Requirements for the plate between a robot arm and its pedestal, 200 a year. Positions are from the centre.
- Pedestal below: flat steel, 220 wide, M8 threads on a 120 square, 20 deep.
- Arm foot above: 186 square, flat at its rim, with a recess 151 across in the middle. Four M8 bolts on a 152 square reach 13.6 below the foot.
- The foot has a 5 mm hole at y = 84 and a slot at y = −84, both 5.5 deep. Two pins must locate it there, so that the arm returns to the same place after transport.
- The foot covers the pedestal screws, so nothing but the pins may stand above the plate.
- Loads: 346 Nm about the vertical axis and 313 Nm of tilt.
- Indoor hall. The arm comes off and goes back several times in its life.

Two screw patterns that don't match need a plate between them, with one set sunk and the other tapped. I make it 196 square, 5 more than the foot on each side, and 15 thick.

The pedestal screws sit in counterbores 14 across and 8.5 deep. Their 8 mm heads end 0.5 below the face, with 6.5 of metal under them. At 12.5 kN each they hold 4 × 12.5 × 0.15 × 0.085 = 0.64 kNm by friction, against 346 Nm.

The foot's M8 threads go right through. The bolts use 13.6 of the 15, or 1.7 diameters, which suits aluminium, and stop 1.4 short of the steel below.

Two reamed holes, 5 across and 7 deep at y = ±84, take 12 mm pins that stand 5 proud. A sawn 6061 plate is faced, drilled and reamed, and isn't painted, so the locating face carries no thick coat.

The part in CadQuery (millimetres):

```python
"""Mounting plate."""

import cadquery as cq

MOUNT_T = 15
CLEAR = {3: 3.4, 4: 4.5, 5: 5.5, 6: 6.6, 8: 9}
FOOT_BOLTS = 152
BASE_PINS = 168
BASE_PIN_D = 5
MOUNT_W, MOUNT_BOLTS = 196, 120

plate = cq.Workplane("XY").box(MOUNT_W, MOUNT_W, MOUNT_T, centered=(True, True, False))

# pedestal screws
plate = (
    plate.faces(">Z").workplane(origin=(0, 0, MOUNT_T))
    .rarray(MOUNT_BOLTS, MOUNT_BOLTS, 2, 2)
    .cboreHole(CLEAR[8], 14, 8.5)
)

# foot threads
plate = (
    plate.faces(">Z").workplane(origin=(0, 0, MOUNT_T))
    .rarray(FOOT_BOLTS, FOOT_BOLTS, 2, 2)
    .hole(8)
)

# locating pins: drilled, then reamed
pins = [(0, BASE_PINS / 2), (0, -BASE_PINS / 2)]
for d, depth in ((BASE_PIN_D - 0.2, 7 + 0.7), (BASE_PIN_D, 7)):
    plate = (
        plate.faces(">Z").workplane(origin=(0, 0, MOUNT_T))
        .pushPoints(pins)
        .hole(d, depth)
    )

result = plate
```
